In a four-pole, 50 Hz alternator of 550 kVA this core carries the stator winding and closes the magnetic path round a rotor 435 mm in diameter and 460 mm long, across an air gap of 2.5 mm. Six bars inside the welded frame are bored to 650 mm and end in a shoulder at the exciter's end; cooling air passes between them behind the core, and they take up to 3,150 N m from it. Each pole sends 0.09 Wb through the core, and the winding has 48 two-layer coils of loose wires, on average seven conductors of 34 mm² to a slot, fed in by hand. We build 300 alternators a year.

The flux alternates at 50 Hz, and solid steel would heat from eddy currents. So the core is a stack of 0.5 mm insulated sheets of M400-50A: 920 of them make 460 mm, the rotor's length. That is 276,000 a year, enough to pay for a stamping tool, and one outline serves throughout. The stack is welded across its back, away from the teeth.

The bore is 435 + 2 x 2.5 = 440 mm. The outside is 650.05 mm, a light press fit in the bars. The press only centres the core: 0.05 mm is less than the usual tolerance on a bore of this size (H7: 0.08 mm), so it can't be trusted with the torque. The core is therefore also welded to all six bars, and these welds take 3,150 / 0.325 = 9,700 N at its rim, 1,600 N a bar.

There are 48 slots, 14 mm wide and 36 mm deep. Seven conductors take 7 x 34 = 238 of 504 mm², 47%, and the rest is left for insulation and for the gaps between round wires. The mouths are only 4 mm wide: loose wires pass one by one, and the tooth tips hold the slot wedges in.

Behind the slots 65 mm of steel remain. Half a pole's flux passes there: 0.09 / (2 x 0.065 x 0.46) = 1.5 T, short of saturation.

The part in build123d (millimetres):

```python
"""Stator core."""

from build123d import *

X, Y, Z = Vector(1, 0, 0), Vector(0, 1, 0), Vector(0, 0, 1)
CUT = Mode.SUBTRACT
STATOR_OD = 650
STATOR_BORE = 440
CORE_Z0 = 305
CORE_Z1 = 765
SLOTS = 48
STATOR_SLOT_W = 14
STATOR_SLOT_H = 40
PRESS = 0.05


def mid(span):
    return sum(span) / 2


def size(span):
    return span[1] - span[0]


def about(width, centre=0):
    return centre - width / 2, centre + width / 2


def across(way, level):
    """The sketch plane square to X (y, z), Y (x, z) or Z (x, y)."""
    return Plane.YZ.offset(level) if way == X else Plane.XZ.offset(-level) if way == Y else Plane.XY.offset(level)


def turned(profile, origin=(0, 0, 0), way=Z, mode=Mode.ADD):
    """Revolves (radius, length) points about the axis through origin; a third figure rounds that corner."""
    radial = Plane(origin, z_dir=way).x_dir
    with BuildSketch(Plane(origin, x_dir=radial, z_dir=radial.cross(way))) as section:
        Polygon(*[corner[:2] for corner in profile], align=None)
        for r, z, radius in (corner for corner in profile if len(corner) > 2):
            fillet(section.vertices().sort_by_distance((r, z))[0], radius)
    revolve(section.sketch, Axis(origin, way), mode=mode)


def sleeve(outer, inner, span, origin=(0, 0, 0), way=Z):
    turned([(inner / 2, span[0]), (outer / 2, span[0]), (outer / 2, span[1]), (inner / 2, span[1])], origin, way)


CORE_ZS = (CORE_Z0, CORE_Z1)
STATOR_SLOT_RS, SLOT_MOUTH = (STATOR_BORE / 2 + 4, STATOR_BORE / 2 + STATOR_SLOT_H), 4


def radial_bars(count, rs, w, zs, mode=Mode.ADD, start=0):
    with BuildSketch(across(Z, zs[0])) as bars:
        with PolarLocations(mid(rs), count, start):
            Rectangle(size(rs), w)
    extrude(bars.sketch, size(zs), mode=mode)


with BuildPart() as core:
    sleeve(STATOR_OD + PRESS, STATOR_BORE, CORE_ZS)
    radial_bars(SLOTS, STATOR_SLOT_RS, STATOR_SLOT_W, CORE_ZS, CUT)
    radial_bars(SLOTS, about(12, STATOR_BORE / 2), SLOT_MOUTH, CORE_ZS, CUT)

result = core.part
```
